The upper body of a delivery robot stands on four corner columns, so 4,000 are needed a year. Each fills the 523.5 mm between a floor plate and a head plate, which both have a 6.6 mm hole on its axis. A horizontal rail, 20 mm square with an M6 thread in its end, butts against one side, its axis 125 mm above the floor plate; its screw comes from the opposite side.

Body panels and a display fix to the outer faces at heights 44, 274 and 504 with M5 screws, and their positions should be adjustable. The rail brings down a share of a 50 kg payload, up to 250 N per column. A guest leaning on the top pushes with 100 N, shared by the four.

Panels that need adjustable fixing points suggest slot profile: sprung M5 nuts slide to any height, so none of those holes has to be drilled. I take the 20 x 20 mm section with 6 mm slots in 6063-T6, which also matches the rail's width.

A quarter of the 100 N push at the full height is 25 x 523.5 = 13 N m, even if the column stood free. With a section modulus of about 720 mm³ that is 18 MPa. The payload's 250 N hardly counts beside it.

The column is sawn to 523.5 mm. Its 5 mm core is tapped M6, 15 mm deep at each end, so one screw through each plate holds it. The only cross hole, 6.6 mm at 125 mm height, lets the rail's screw pass through from the far side. As that hole runs right through and the section is symmetrical, one piece serves all four corners.

The part in build123d (millimetres):

```python
"""Upright."""

import math
from functools import cache
from build123d import *

CUT, SIDES = Mode.SUBTRACT, (-1, 1)


def peg(at, way, d, length, draft=0.0):
    """A round bar from at along way, which widens by the draft."""
    plane = Plane(at, z_dir=way)
    if not draft:
        return Solid.make_cylinder(d / 2, length, plane)
    return Solid.make_cone(d / 2, d / 2 + length * math.tan(math.radians(draft)), length, plane)


PROFILE = 20
PLATE = 4
CLEAR = {3: 3.4, 4: 4.5, 5: 5.5, 6: 6.6, 8: 9}
DOOR_PLAY = 0.5  # end play of the body's doors, which raises the head plate by as much
FLOOR_Z, SHELF_Z, HEAD_Z = 222, 361, 749 + DOOR_PLAY
FLOOR_TOP = FLOOR_Z + PLATE
RAIL_Z = SHELF_Z - PROFILE / 2
PROFILE_BORE, PROFILE_TAP, LIP = 5, 15, 1.8
PROFILE_SIDE = [(s * x, y) for s in SIDES for x, y in ((9, 10), (3.1, 10), (3.1, 10 - LIP), (5.5, 10 - LIP), (5.5, 6.5), (2.8, 3.8))[::-s]]  # 20 series, slot 6
PROFILE_OUTLINE = [p for turn in ((1, 0), (0, -1), (-1, 0), (0, 1)) for p in ((x * turn[0] - y * turn[1], x * turn[1] + y * turn[0]) for x, y in PROFILE_SIDE)]
UPRIGHT = (HEAD_Z - FLOOR_TOP, [(RAIL_Z - FLOOR_TOP, CLEAR[6])])  # length, cross holes


def profile(length, cross_holes):
    with BuildPart() as bar:
        with BuildSketch():
            Polygon(*PROFILE_OUTLINE[::-1], align=None)
            Circle(PROFILE_BORE / 2, mode=CUT)
        extrude(amount=length)
        add([peg((0, 0, z), (0, 0, way), 6, PROFILE_TAP) for z, way in ((0, 1), (length, -1))], mode=CUT)
        for z, d in cross_holes:
            add(peg((0, -PROFILE / 2, z), (0, 1, 0), d, PROFILE), mode=CUT)
    return bar.part


@cache
def make_upright():
    return profile(*UPRIGHT)


result = make_upright()
```
